A gearmotor and an electromagnetic clutch share one axis in a crawler's drive and need a common mount. The datum is that axis and the gearbox's front face, in mm.

- Gearbox: pilot 40 across and 3 high; four M5 threads on a 52 circle, at 45° to the axes below. The motor weighs 2.5 kg and is 150 long.
- Clutch: its fixed ring, with a flange 86 across, bolts to the other face by four M4 screws on a 78 circle, on the axes. It must sit flat.
- Three pillars, 14 across with M6 threads, stand on the clutch's side at (-36, 36), (36, 36) and (36, -36). They carry everything. The fourth corner stays free, to pass a gear.
- Torque to hold: 60 N m at peak. With it comes a side load of 670 N on the axis, the gearbox's share of the force on the pinion that the clutch drives.
- Inside a closed hull, -40 to +40 °C.
- Quantity: 40 a year.

Clutch and gearbox must run true to each other, so a single plate carries both. It is 6061, 10 mm thick and 90 mm square, with the 40 mm pilot bore and the pillar seats milled in one set-up.

The clutch's ring covers the gearbox screws, so their heads are sunk 5.5 mm and the ring lies flat over them. That leaves 4.5 mm under each head. The clutch's own M4 threads go through the plate on the axes, between the gearbox screws. They don't centre the ring, which has 0.25 mm of play in its 4.5 mm holes. So before the screws are tightened, a straightedge lines up the ring's 70 mm body with the clutch's rotor, which is as wide, at two places a quarter turn apart.

The three pillars stand 53.7, 33.9 and 53.7 mm from their common centre. At 60 N m the outer two take 60000 × 53.7 / (53.7² + 33.9² + 53.7²) = 466 N each sideways. The side load of 670 N acts 17 mm from that centre and adds at most 670 / 3 + 670 × 17 × 53.7 / (53.7² + 33.9² + 53.7²) = 311 N, which makes 777 N. The pillars sit in recesses 14 mm wide and 2 mm deep, where the pressure is 777 / 28 = 28 MPa, so the M6 screws only pull. The fourth corner has no seat.

The model, in CadQuery:

```python
"""Motor plate. z = 0 bears on the gearbox."""

from math import cos, radians, sin
import cadquery as cq

ARM_W = 90
PILLAR_D = 14
PILLAR_AT = 36
PILLAR_SINK = 2
MOTOR_PLATE_T = 10
MOTOR_SINK = 5.5
PILLARS = [(a * PILLAR_AT, b * PILLAR_AT) for a, b in ((-1, 1), (1, 1), (1, -1))]  # the spindle gear is drawn through the fourth corner
MOTOR_PILOT = 40
MOTOR_SCREW_R = 26
CLUTCH_SCREW_R = 39
CLEAR = {3: 3.4, 4: 4.5, 5: 5.5, 6: 6.6, 8: 9, 10: 11, 12: 13.5}


def polar(r, angle):
    return (r * cos(radians(angle)), r * sin(radians(angle)))


def circle_of(r, count, first=0):
    return [polar(r, first + 360 * k / count) for k in range(count)]


MOTOR_SCREWS = circle_of(MOTOR_SCREW_R, 4, 45)
CLUTCH_SCREWS = circle_of(CLUTCH_SCREW_R, 4)

plate = (
    cq.Workplane("XY")
    .box(ARM_W, ARM_W, MOTOR_PLATE_T, centered=(True, True, False))
    .edges("|Z")
    .fillet(9)
    .faces(">Z")
    .workplane(origin=(0, 0, 0))
    .hole(MOTOR_PILOT)
    .edges("%CIRCLE")
    .edges(cq.selectors.RadiusNthSelector(-1))
    .chamfer(0.4)
)
plate = (
    plate.faces(">Z")
    .workplane(origin=(0, 0, 0))
    .pushPoints(MOTOR_SCREWS)
    .cboreHole(CLEAR[5], 2 * 4.75, MOTOR_SINK)
    .pushPoints(PILLARS)
    .cboreHole(CLEAR[6], PILLAR_D, PILLAR_SINK)
    .pushPoints(CLUTCH_SCREWS)
    .hole(4)
)

result = plate
```
